Hitting this key must stop a robotic mower, even with a gloved fist at 200 N and off centre. From the lid's flat top as datum, it moves 3 mm in a deck opening of 35.6 × 58.6 mm whose underside is 14 mm up; a guide tube on the lid, 12.4 mm outside, 8.1 mm bore and 15 mm high, stands in the middle, inside a spring 16 mm across and 34 mm long when free, with four active coils of 1 mm stainless wire. The key carries two magnets, 6 mm across and 3 mm thick, 16 mm to each side of the middle along its length and 3 mm above the lid at rest, over two sensors of which either one stops the machine. Sun, rain and grass dust reach it; 100,000 a year.

A red ASA moulding holds its colour outdoors. The key is a hollow cap, 35 × 58 mm with 2.5 mm walls, that stands 13 mm above the deck's underside so a hand finds it. A flange 2 mm wide stays under the deck and stops it at the top.

A central stem, 7.6 mm at its tip, slides in the guide tube, and the spring presses under the roof with about 6 N at rest and 8 N pressed. Each magnet is glued into a tube of its own, against a step. These tubes are also the lower stop: they land on the lid after 3 mm, while the stem ends 1 mm higher and never touches. At 200 N the two rings, 40 mm² each, bear 2.5 MPa, or 5 MPa if one takes it all. A blow on one end brings that end's magnet down first, which is enough to stop the mower.

The model, in build123d:

```python
"""Stop key, at rest. z = 0 is the ground under the mower; the lid's flat top is at TOP_Z."""

import math
from build123d import *

DRAFT = 0.7
TRIM_WALL = 2.5
KEY_TRAVEL = 3
TOP_Z = 230
CONSOLE_Z = 246.5
KEY_SIZE, KEY_Z, MAGNET_Y = (35, 58), 257, 16


def slope(degrees=DRAFT):
    return math.tan(math.radians(degrees))


def post(at, z0, z1, d, draft=DRAFT):
    """A round pin, d across at z0, that narrows toward z1; a negative draft widens it."""
    way = Plane((at[0], at[1], z0), x_dir=(1, 0, 0), z_dir=(0, 0, z1 - z0))
    high = abs(z1 - z0)
    return Solid.make_cone(d / 2, d / 2 - high * slope(draft), high, way) if draft else Solid.make_cylinder(d / 2, high, way)


def legs(corners):
    """The directions in which an outline reaches and leaves each of its corners."""
    ways = [(Vector(b[:2]) - Vector(a[:2])).normalized() for a, b in zip(corners, [*corners[1:], corners[0]])]
    return [(ways[k - 1], ways[k]) for k in range(len(ways))]


def grown(corners, grow):
    """Corners (x, y, radius), moved outward by grow."""
    hand = math.copysign(1, sum(Vector(corners[k - 1][:2]).cross(Vector(c[:2])).Z for k, c in enumerate(corners)))
    moved = []
    for corner, (a, b) in zip(corners, legs(corners)):
        tip = Vector(corner[:2]) + Vector(a.Y + b.Y, -a.X - b.X) * (hand * grow / (1 + a.dot(b)))
        moved.append((tip.X, tip.Y, max(corner[2] + grow * math.copysign(1, a.cross(b).Z * hand), 0.4) if len(corner) > 2 and corner[2] else 0))
    return moved


def outline(corners, grow=0.0, z=0.0):
    """A wire through corners (x, y, radius), moved outward by grow."""
    bends, count = [], len(corners)
    for (x, y, r), (a, b) in zip(grown(corners, grow), legs(corners)):
        tip, half = Vector(x, y, z), math.radians(a.get_angle(b)) / 2
        bends.append((tip - a * (r * math.tan(half)), tip + (b - a).normalized() * (r / math.cos(half) - r), tip + b * (r * math.tan(half)), r))
    edges = []
    for k, (start, middle, end, r) in enumerate(bends):
        if r:
            edges.append(Edge.make_three_point_arc(start, middle, end))
        following = bends[(k + 1) % count][0]
        assert (following - end).dot(legs(corners)[k][1]) > 0, f"the radii at {corners[k]} overlap"
        edges.append(Edge.make_line(end, following))
    return Wire(edges)


def oblong(x0, x1, y0, y1, r=0):
    return [(x0, y0, r), (x1, y0, r), (x1, y1, r), (x0, y1, r)]


def pad(corners, z0, z1, grow=0.0, draft=DRAFT):
    """An outline at z0, drawn to z1 with draft; a negative draft widens it."""
    return Solid.make_loft([outline(corners, grow, z0), outline(corners, grow - abs(z1 - z0) * slope(draft), z1)], ruled=True)


plan = oblong(-KEY_SIZE[0] / 2, KEY_SIZE[0] / 2, -KEY_SIZE[1] / 2, KEY_SIZE[1] / 2, 6)
under, foot = CONSOLE_Z - TRIM_WALL, TOP_Z + KEY_TRAVEL
with BuildPart() as key:
    add(pad(plan, under, KEY_Z))
    chamfer(key.faces().sort_by(Axis.Z)[-1].edges(), 2.5)
    add(pad(plan, under - 2, under, 2))
    add(pad(plan, under - 2, KEY_Z - TRIM_WALL - 1.5, -TRIM_WALL), mode=Mode.SUBTRACT)
    add(pad(plan, KEY_Z - TRIM_WALL - 1.5, KEY_Z - TRIM_WALL, -TRIM_WALL - 0.3, 45), mode=Mode.SUBTRACT)
    add(post((0, 0), foot + 1, KEY_Z - 1, 7.6, -0.55))
    add(post((0, 0), foot, KEY_Z - TRIM_WALL, 4.6), mode=Mode.SUBTRACT)
    for y in (MAGNET_Y, -MAGNET_Y):
        add(post((0, y), foot, KEY_Z - 1, 9.4, -DRAFT))
        add([post((0, y), foot, foot + 3, 6.15, 0), post((0, y), foot + 3, KEY_Z - TRIM_WALL, 5)], mode=Mode.SUBTRACT)

result = key.part
```
